Two ball bearings carry a robot's wrist between the prongs of a fork. How far one pivot enters decides whether they rattle, run free or bind. Machining tolerances add up, so each robot needs a different packing, 0.3 to 0.8 mm thick and 0.5 mm as drawn, under that pivot's flange.

Everything is measured from the pivot axis. The flange is 52 mm in diameter, with a 32 mm spigot through the fork. Four M3 screws on a 42 mm circle, starting at 45°, pull the flange down onto the fork's flat face. The wrist pushes along the axis with up to 100 N, and the screws' clamping comes on top. The fitter measures, picks a thickness and fits it by hand. One goes in each robot, 60 a year.

The play is set by thickness alone, so this is a flat ring cut from strip, and the strip's own rolled thickness does the measuring. The drawn one is 0.5 mm; the same cutting program makes the others from 0.3 to 0.8 mm.

I choose 304 stainless because plating would change the thickness and bare mild steel would rust between two clamped faces.

The ring covers the whole flange, 52 mm outside, so it supports the metal directly under the screws and the flange stays flat. The bore is 32.5 mm, 0.25 mm clear of the spigot all round. Four 3.4 mm holes take the M3 screws. Tumbling removes the laser's burr, which would otherwise count as thickness.

CAD program (build123d, mm):

```python
"""Pivot shim."""

from build123d import *

UP = Rot(0, 0, 0)
STAND_ON = (Align.CENTER, Align.CENTER, Align.MIN)
HANG_FROM = (Align.CENTER, Align.CENTER, Align.MAX)


def ring(place, circle, count, start=0):
    return [place * Rot(0, 0, start + 360 * k / count) * Pos(circle / 2, 0, 0) for k in range(count)]


def raised(places, height):
    return [place * Pos(0, 0, height) for place in places]


CLEAR = {3: 3.4, 4: 4.5, 5: 5.5, 6: 6.6, 8: 9, 10: 11, 12: 13.5}  # clearance holes
PIVOT_D = 32
PIVOT_OD = 52
PIVOT_HOLES = ring(UP, 42, 4, 45)
PIVOT_SHIM = 0.5


def holes(places, diameter, depth):
    with Locations(*places):
        Cylinder(diameter / 2, depth, align=HANG_FROM, mode=Mode.SUBTRACT)


with BuildPart() as shim:
    Cylinder(PIVOT_OD / 2, PIVOT_SHIM, align=STAND_ON)
    Hole(PIVOT_D / 2 + 0.25)
    holes(raised(PIVOT_HOLES, PIVOT_SHIM), CLEAR[3], PIVOT_SHIM)

result = shim.part
```
